A cart's control panel hangs between two steel legs, and this cross member holds its upper edge. It also keeps the legs at their distance.

Measure from the midpoint between the panel's two upper screws, on the panel's back face. The legs' inner faces are 194 mm to each side, and the legs reach 60 mm back from that face. The screws are M6 at 120 mm to each side, with 10 mm of thread left behind the panel; they are driven from the front, and nobody can reach behind to hold a nut. A battery isolator on the back of the panel comes up to 17 mm below the screw line.

The panel weighs about 10 kg, shared with a second member below. Allow 200 N for someone hitting the emergency stop. The legs are mild steel tube, 60 × 60 × 5 mm with corners rounded to 10 mm, and the joint to them is permanent. One per cart, 40 a year.

With no access from behind, the threads have to be in the member itself. I use S235 flat bar, 30 × 20, sawn to 388 mm so that it fits between the legs and can be welded to them.

The 20 mm side stands upright. Centred on the screw line, it reaches 10 mm down and stays 7 mm clear of the isolator. The 30 mm side runs back along the legs. Its first 10 mm face their rounded corners, which leaves 20 mm on the flat for the weld at each end. It also gives more depth than the screws need.

Two M6 holes are drilled and tapped straight through, 240 mm apart. Bending hardly matters: 200 N in the middle makes 200 × 388 / 4 = 19,400 N mm, which is about 6 MPa in this section. A thin folded strip would also carry it, but would need added nuts for the threads.

The model, in CadQuery:

```python
"""Upper tie. The origin is the bar's middle, 15 mm behind the panel's back face; x runs back from the panel, z up."""

import cadquery as cq

TUBE = 60
BEAM_Y = 224  # from the cart's middle to the middle of each leg
TIE_W, TIE_H = 30, 20  # depth along the legs, and height
FRAME_IN = BEAM_Y - TUBE / 2
RECESS_SCREW_Y = 120

screws = (
    cq.Workplane("YZ")
    .pushPoints([(-RECESS_SCREW_Y, 0), (RECESS_SCREW_Y, 0)])
    .circle(3)  # M6, for the panel's upper screws
    .extrude(TIE_W, both=True)
)

result = cq.Workplane("XY").box(TIE_W, 2 * FRAME_IN, TIE_H).cut(screws)
```
